At the end of a 5 kg welding robot, this part presents a tool face to ISO 9409-1-50-4-M6 and houses the tool electronics, sealed to IP54; a knock on the tool loads it with up to 50 N m. Taking the tool face as zero and depths behind it, it lands at 35 mm on a base 78 mm across with a 56 mm pilot bore, eight M3 threads on a 63 mm circle at 22.5° and every 45° on, and a 3 mm dowel at 101°. A 50 mm circuit board lies at 33.4 to 35 mm with eight lamps shining outward at 32.9 mm, every 45° from 0°, into a light ring of 72.1 mm bore and 78 mm outside at 31 to 35 mm. An M12 socket at 0° and an M12 button at 225° need 15 mm seats at 21 mm depth. We build 500 a year, and tools are changed often.

Nearly every surface is round about one axis, so I turn it from 6061, then drill it.

The standard fixes the nose: 63 mm across, a 31.5 mm recess, four M6 threads and a 6 mm pin hole. The threads are 8 mm deep in a floor of 14 mm, so even the drill's point leaves 1.5 mm closed and no dust gets in.

Behind the floor is a 52 mm room for board and leads. That leaves 13 mm of wall, enough for 11.5 mm of M12 thread under each seat. A 55.97 mm lip enters the base and centres the flange.

Eight M3 screws pass through the wall, their heads in seats 12 mm deep. Their circle breaks the nose's rim in eight places, which I accept to keep the body at 78 mm. Holes of 2.6 mm between the screws take light pipes to the ring, both set in clear sealant, which also closes the 0.1 mm of play round each pipe to splashes.

Left dry, the joint with the base would miss IP54: splashes run down the open screw holes to its metal faces, 1.8 mm from the lip. So a 1 mm bead of neutral-cure silicone goes on the flange's end face, all round the lip and inside the screws, just before the flange is screwed on. Changing a tool leaves this joint shut; whoever opens it to reach the board cleans both faces and lays a new bead.

The part in build123d (millimetres):

```python
"""Tool flange. z runs outward from the tool face, so depths behind it are negative."""

import math
from collections import namedtuple
from build123d import *

FLANGE_REACH = 100
SLIP = 0.03
LEAD_IN = 0.5
PRESS = 0.02
PITCH = {2: 0.4, 2.5: 0.45, 3: 0.5, 4: 0.7, 5: 0.8, 6: 1, 8: 1.25, 12: 1}  # M12 x 1: tool socket and wrist button
CLEAR = {2.5: 2.9, 3: 3.4, 4: 4.5, 5: 5.5, 6: 6.6, 8: 9}
SEAT = {2.5: 5, 3: 6, 4: 7.6, 5: 9.5, 6: 11, 8: 15}
SUNK = 0.2  # how far a countersunk head lies under a round face
WEAR_T = 0.4
SPIGOT_RELIEF = 0.3
BOARD_T = 1.6
STANDOFF_H = 8
SPRING_H = 1.5
SHAFT_SEAL_H = 4
CARRIER_H = 9
BRACKET_T = 1.5
HUB_LIP = 0.8
TAIL_BEARING_W = 4
TRACK_GAP = 1.4
SHIM_T = 0.5


class Size:
    """One size of the robot's joints, in the joint's own frame. The flange uses only its cross, to find its own length."""

    def __init__(self, **sizes):
        vars(self).update(sizes)
        self.neck_d = self.d - 1
        self.room_d = self.spigot_d + 1
        self.relief_d = self.spigot_d - 2 * SPIGOT_RELIEF
        self.wear_d = self.spigot_d + 2 * WEAR_T
        self.gear_end = self.gear_z + self.gear_len
        self.wave_z = self.gear_z + 3
        self.groove_z = self.wave_z - self.clip_t - 0.1
        self.groove_d = self.flats - 0.1
        self.inner_seal_z = self.gear_z - SHAFT_SEAL_H
        self.shaft_z = self.inner_seal_z + 1
        self.floor = self.gear_end + self.flange_t
        self.flange_z = self.floor + self.flange_t
        self.ledge = self.flange_z + self.flange_t + 1
        self.stator_z = self.floor + 2
        self.stack_z = self.stator_z + (self.stator_h - self.stack) / 2
        self.seal_back = self.floor - self.bearing_w - 1
        self.seal_z = self.seal_back - SHAFT_SEAL_H
        self.pilot_d = self.stator_d + 3
        self.brake_z = self.wall_z + self.bearing_w + 2 * SPRING_H
        self.brake_hub_z = self.brake_z + 1.8
        self.carrier_z = self.brake_z + self.brake_h
        self.tail_d = self.shaft_d - 1
        self.encoder_z = self.carrier_z + CARRIER_H
        self.track_z = self.encoder_z - TRACK_GAP
        self.shaft_end = self.track_z - TAIL_BEARING_W - HUB_LIP
        self.tail_z = self.shaft_end + SHIM_T + HUB_LIP
        self.tail_end = self.tail_z + TAIL_BEARING_W
        self.output_track_z = self.encoder_z + BOARD_T + TRACK_GAP
        self.drive_z = self.encoder_z + BOARD_T + STANDOFF_H
        self.bracket_z = self.drive_z + BOARD_T + STANDOFF_H + BRACKET_T
        self.cap_z = self.rear + self.ring_h
        self.bearing = self.shaft_d, self.bearing_d, self.bearing_w
        self.tail_bearing = self.tail_bore, self.tail_seat, TAIL_BEARING_W
        step = 360 // self.holes
        self.radial_angles = range(0, 360, step)
        self.spline_angles = [a + step / 2 for a in range(0, 360, step)]
        self.side = Location(Plane((self.branch, 0, self.cross), x_dir=(0, 0, 1), z_dir=(1, 0, 0)))


SMALL = Size(
    name="Small", d=80, cross=55, branch=47, blend=6.5, rear=106, ring_h=3, cap_h=16, cap_m=2.5, cap_r=35, lug_r=32, window=16,
    spigot_d=72, spigot_h=12.5, socket_d=66, throat_d=50, radial_z=7.8, holes=8, m=3, radial_l=10, pin_r=29.5, pin_l=8,
    gear_z=13, gear_len=24, gear_d=70, gear_r=32, spline_d=50, spline_r=22, spline_h=9, teeth_d=36, race_d=53, roller=2.5, hat_t=2.5, hat_d=56, wave_h=6,
    flange_t=4, carrier_d=55.5, hub_d=31, stator_d=50, shrink=0.07, stator_bore=30, stator_h=16, stack=8, rotor_bore=22.5, wall_z=61,
    motor_lead=270, brake_lead=210, lead_r=22, notch_r=26.5, notch_d=12, nose_d=18, inner_seal_d=24, clip_t=1.2, preload=50,
    shaft_d=20, bearing_d=27, bearing_w=4, shaft_seal_d=26, flats=18, tube_d=15, brake_d=54, brake_h=13, brake_bore=27, square=22, disc_d=38, post_r=22,
    track_d=34, track_room=36, tail_bore=15, tail_seat=21, drive_d=60, housing_l=20, carrier_l=16, spline_l=20, brake_l=20, rated=10, peak=28,
)
BOLTS = (0, 90, 180, 270)
TOOL_D, TOOL_LEN, TOOL_BAND, LIGHT_H, LIGHT_D, TOOL_PILOT, TOOL_ROOM, TOOL_FLOOR = 78, FLANGE_REACH - SMALL.cross, 10, 4, 72, 56, 52, 14
ISO_D, ISO_H, ISO_R, ISO_RECESS, ISO_PIN = 63, 8, 25, 31.5, 135  # ISO 9409-1-50-4-M6
TOOL_SCREWS, TOOL_SCREW_Z = [22.5 + 45 * k for k in range(8)], -12
TOOL_SPACER = 2
TOOL_PIN = 101  # clocks the flange to the base within 0.04 degrees, between a screw and a light pipe
LAMPS = range(0, 360, 45)
PIPE_D = 2.5
PORT_Z, PORT_SINK, BUTTON_ANGLE = -21, 1.5, 225
PORTS = 0, BUTTON_ANGLE
FLIP = Rot(180, 0, 0)
Bore = namedtuple("Bore", "place d depth kind sink")  # cut from the origin of place along its -z


def circle(r, z, angles, turn=Location()):
    """Places on a bolt circle."""
    return [Rot(0, 0, a) * Pos(r, 0, z) * turn for a in angles]


def radial(r, z, angles):
    """Places round a cylinder, their z pointing outward."""
    return circle(r, z, angles, Rot(0, 90, 0))


def bores(places, d, depth, kind="drill", sink=0):
    """Holes of one kind: drill, flat (a counterbore), tap or ream."""
    return [Bore(place, d, depth, kind, sink) for place in places]


def pilot(hole):
    """Diameter and depth of the drill that goes before a tap or reamer."""
    if hole.kind == "tap":
        return round(hole.d - PITCH[hole.d] + 0.001, 2 if hole.d < 3 else 1), hole.depth + 3 * PITCH[hole.d]
    return (round(hole.d) - 0.2, hole.depth + 1) if hole.kind == "ream" else (hole.d, hole.depth)


def chamfered(points):
    """An outline of (r, z) in which each corner (r, z, c) is broken by c."""
    outline = []
    for k, point in enumerate(points):
        if len(point) == 2:
            outline.append(point)
            continue
        for other in (points[k - 1], points[(k + 1) % len(points)]):
            share = point[2] / math.dist(point[:2], other[:2])
            outline.append(tuple(a + (b - a) * share for a, b in zip(point[:2], other)))
    return outline


def section(points):
    """A half section on the XZ plane."""
    return Face(Wire.make_polygon([(r, 0, z) for r, z in chamfered(points)]))


def drill(holes):
    """Cuts the holes into the part that is being built."""
    for kind in dict.fromkeys(hole[1:] for hole in holes):
        hole = Bore(None, *kind)
        (d, depth), r = pilot(hole), hole.d / 2
        mouth = [(0, SUNK), (hole.sink / 2 + SUNK, SUNK), (r, r - hole.sink / 2)] if hole.sink else [(0, 0), (r, 0)]
        run_out = [(d / 2, -hole.depth), (d / 2, -depth)] if d < hole.d else []
        point = 0 if hole.kind == "flat" else 0.3 * d
        cutter = Solid.revolve(section([*mouth, (r, -hole.depth), *run_out, (0, -depth - point)]), 360, Axis.Z)
        add([h.place * cutter for h in holes if h[1:] == kind], mode=Mode.SUBTRACT, clean=False)


LIGHT_Z = TOOL_BAND - TOOL_LEN
TOOL_BOARD_Z = LIGHT_Z - 2 + TOOL_SPACER
PIPES = radial(LIGHT_D / 2, TOOL_BOARD_Z + BOARD_T + 0.5, LAMPS)


def tool_flange_outside():
    """From the lip to the nose. The end face takes a 1 mm bead of sealant round the lip, inside the screws."""
    r, nose, step = TOOL_D / 2, (TOOL_PILOT - SLIP) / 2, LIGHT_Z + LIGHT_H
    return [(nose, LIGHT_Z - 1.8, 0.3), (nose, LIGHT_Z), (LIGHT_D / 2, LIGHT_Z, 0.3), (LIGHT_D / 2, step), (r, step, 0.3), (r, -ISO_H, LEAD_IN), (ISO_D / 2, -ISO_H), (ISO_D / 2, 0, LEAD_IN)]


def tool_flange_profile():
    return [(TOOL_ROOM / 2, LIGHT_Z - 1.8, 0.3), *tool_flange_outside(), (ISO_RECESS / 2, 0, LEAD_IN), (ISO_RECESS / 2, -6), (0, -6), (0, -TOOL_FLOOR), (TOOL_ROOM / 2, -TOOL_FLOOR)]


def tool_flange_holes():
    screws = circle(ISO_D / 2, 0, TOOL_SCREWS)
    return [*bores(circle(ISO_R, 0, BOLTS), 6, 8, "tap"), *bores(circle(ISO_R, 0, [ISO_PIN]), 6, 7, "ream"),
            *bores(screws, SEAT[3], -TOOL_SCREW_Z, "flat"), *bores(circle(ISO_D / 2, TOOL_SCREW_Z, TOOL_SCREWS), CLEAR[3], TOOL_SCREW_Z - LIGHT_Z + 0.3)]


def tool_flange_pin_hole():
    return bores(circle(ISO_D / 2, LIGHT_Z, [TOOL_PIN], FLIP), 3 + PRESS, 4.5, "ream")


def port_seat(angle):
    return bores(radial(TOOL_D / 2, PORT_Z, [angle]), 15, PORT_SINK, "flat")


def tool_flange_ports():
    """Threads of socket and button, and the holes of the light pipes."""
    ports, wall = radial(TOOL_D / 2, PORT_Z, PORTS), (TOOL_D - TOOL_ROOM) / 2
    return [*bores(ports, 12, wall + 3, "tap"), *bores(PIPES, PIPE_D + 0.1, wall - 2)]


with BuildPart() as flange:
    revolve(section(tool_flange_profile()))
    drill(tool_flange_holes() + tool_flange_pin_hole() + port_seat(0) + port_seat(BUTTON_ANGLE) + tool_flange_ports())

result = flange.part
```
